- Outer skin of an engraver's control panel; it must keep brass chips off the switches. 400 a year.
- Datum: x from the panel's centre line, y up the panel.
- It lies in a recess 364 × 61, centred at y 26, over a board 362 × 59 with a 1.2 mm spacer that is open under every key.
- Switches stand 1.6 above the board and close after 0.25.
- STOP: nine switches centred on (−75, 24), 11.5 × 12.5 apart; a press anywhere must work.
- Single switches: (−46, 25); x −25.5, −5, and six from 64.5 at 20.5 pitch, in rows y 11.3 and 36.7; four placed 14.3 above, below, left and right of (29.5, 25).
- Lamps: (−75, 44.8), and 9.5 above the switches at x −25.5, −5, 85, 167.
- Knob shafts: x −163, −137, −111, y 41, with nuts 10 across flats under 22 mm knobs.

One film without cuts round the keys keeps chips out. I take polycarbonate, 0.3 thick, because it can be embossed and is clear over the lamps, and press the keys into it with a heated tool. The outline matches the board, 362 × 59.

Each key is raised by 0.6. Its underside is then 1.2 + 0.6 = 1.8 above the board, 0.2 over the switch. The switch closes after 0.45 of travel, before the key is level with the film around it. Sloping flanks, 30° off upright, help the film to form and to spring back.

Keys are 16.5 × 18, so 4 mm stays between neighbours in a row. STOP is 36 × 40 and covers all nine switches. The four round (29.5, 25) are squares of 17, turned by 45° to nest together. The lamp windows, 6 × 6, are left clear.

Only the knobs need openings: 13 mm holes that pass the nuts' corners and stay hidden under the knobs.

CAD program (FreeCAD, mm):

```python
"""Keypad. One unbroken film, left clear over the lamps."""

import math

import FreeCAD as App
import Part
from FreeCAD import Vector

Z = Vector(0, 0, 1)
BOARD_CORNER = 2
PANEL_MID = 26
KEYPAD_SIZE = (362, 59)
KEY, KEY_RISE, KEY_FILM, STOP_KEY = (16.5, 18), 0.6, 0.3, (36, 40)
KEY_ROWS, KEY_PITCH, KEY_FIRST = (11.3, 36.7), 20.5, 64.5
STOP_AT, ALT_AT, JOG_AT, JOG_STEP, JOG_KEY = (-75, 24), (-46, 25), (29.5, 25), 14.3, (17, 17)
MODE_KEYS = [(x, s) for s in KEY_ROWS for x in (-25.5, -5)]
ROW_KEYS = [(KEY_FIRST + k * KEY_PITCH, s) for s in KEY_ROWS for k in range(6)]
JOG_KEYS = [(JOG_AT[0] + u * JOG_STEP, JOG_AT[1] + v * JOG_STEP) for u, v in ((0, 1), (1, 0), (0, -1), (-1, 0))]
LAMPS = [(STOP_AT[0], 44.8)] + [(x, s + 9.5) for x, s in MODE_KEYS + [ROW_KEYS[k] for k in (1, 5, 7, 11)]]
LAMP = (6, 6)
POTS = [(-163 + 26 * k, 41) for k in range(3)]
POT_WINDOW = 13


def rounded_rectangle(size, corner, z=0):
    """The outline of a rectangle with round corners, centred on the z axis."""
    x, y = size[0] / 2 - corner, size[1] / 2 - corner
    centres = [(x, y), (-x, y), (-x, -y), (x, -y)]
    arcs = [Part.makeCircle(corner, Vector(cx, cy, z), Z, 90 * k, 90 * k + 90) for k, (cx, cy) in enumerate(centres)]
    lines = [Part.makeLine(a.Vertexes[-1].Point, b.Vertexes[0].Point) for a, b in zip(arcs, arcs[1:] + arcs[:1])]
    return Part.Wire([edge for pair in zip(arcs, lines) for edge in pair])


def pad(points, z, size, depth, corner, turn=0, taper=0):
    """Rectangles with round corners, raised from the plane at z."""
    inset = depth * math.tan(math.radians(taper))
    bottom = rounded_rectangle(size, corner)
    if taper:
        top = rounded_rectangle((size[0] - 2 * inset, size[1] - 2 * inset), corner - inset, depth)
        solid = Part.makeLoft([bottom, top], True, True)
    else:
        solid = Part.Face(bottom).extrude(Z * depth)
    solid = solid.rotated(Vector(0, 0, 0), Z, turn)
    return [solid.translated(Vector(x, y, z)) for x, y in points]


KEY_SHAPES = [([STOP_AT], STOP_KEY, 2.5, 0), ([ALT_AT, *MODE_KEYS, *ROW_KEYS], KEY, 2.5, 0), (JOG_KEYS, JOG_KEY, 2.5, 45), (LAMPS, LAMP, 1, 0)]  # places, size, corner, turn


def key_pillows(z, shrink=0):
    """The embossed keys and lamp windows, standing on the plane at z."""
    pillows = []
    for points, size, corner, turn in KEY_SHAPES:
        pillows += pad(points, z, (size[0] - shrink, size[1] - shrink), KEY_RISE, corner - shrink / 2, turn, taper=30)
    return pillows


pillows = key_pillows(0, KEY_FILM)
hollows = pillows[0].multiFuse(pillows[1:]).removeSplitter()

film = pad([(0, PANEL_MID)], 0, KEYPAD_SIZE, KEY_FILM, BOARD_CORNER)[0]
keypad = film.multiFuse(key_pillows(KEY_FILM)).removeSplitter()
keypad = keypad.cut(hollows)
top = KEY_FILM + KEY_RISE
for x, y in POTS:
    keypad = keypad.cut(Part.makeCylinder(POT_WINDOW / 2, top, Vector(x, y, 0)))

result = keypad.removeSplitter()
Part.show(result)
```
